- Fills a soft cleaning roller from inside, so that its thin skin keeps round but gives way when a hard crumb passes.
- Two per roller and two rollers per robot: 2,400,000 a year.
- Datum: the roller's middle, mm.
- Shaft: steel, 6 across, right through.
- Skin: a rubbery sleeve, 160 long, 22.6 bore. End plugs fill the last 8 at each end, which leaves 144 between them.
- It must turn with the shaft at 1,300 rpm without shaking.
- The floor presses on each roller with about 3 N.
- Closed in; no contact with dirt. 5 to 40 °C.

The load is tiny: 3 N over two pieces 22.6 mm wide in the sleeve and 62 mm long is about 0.001 MPa. What counts is softness and low mass. Solid rubber in the same space would add about 55 g to each roller, while foam adds a few grams. A light filling also matters less if it runs slightly off centre.

The piece is a plain tube, so I cut it to length from extruded foam tube instead of paying for a mould. Extruded foam tube varies by about 0.5 mm either way. With a bore of 5.92 mm, only 0.08 mm under the shaft, some pieces would come out at 6.4 mm and slip on the shaft. So the bore is 5 mm: even at 5.5 mm the foam then grips and turns with the shaft. The outside varies as much: made to the sleeve's bore of 22.6 mm, some pieces would come out at 22.1 mm and not fill the skin. So it is 23.2 mm: even at 22.7 mm the foam then fills the sleeve, and at 23.7 mm it need only give by 0.55 mm all round to go in.

Each piece is 62 mm long. Two of them take up 124 of the 144 mm between the plugs. The 20 mm left over means that saw tolerance never makes the foam push the plugs out. Short pieces are also easier to slide on, one from each end of the shaft.

The part in CadQuery (millimetres):

```python
"""Foam core. z = 0 is the piece's inner end, 5 mm from the roller's middle; the second piece mirrors it."""

import cadquery as cq

GRIP, FILL = 1, 0.6  # bore under the shaft, outside over the sleeve's bore: both exceed the foam tube's spread of 0.5
SLEEVE_R = 12.5
SHAFT_D = 6

CORE_R = SLEEVE_R - 1.2  # the sleeve's bore
CORE_L = 62

result = (
    cq.Workplane("XY")
    .circle(CORE_R + FILL / 2)
    .circle((SHAFT_D - GRIP) / 2)
    .extrude(CORE_L)
)
```
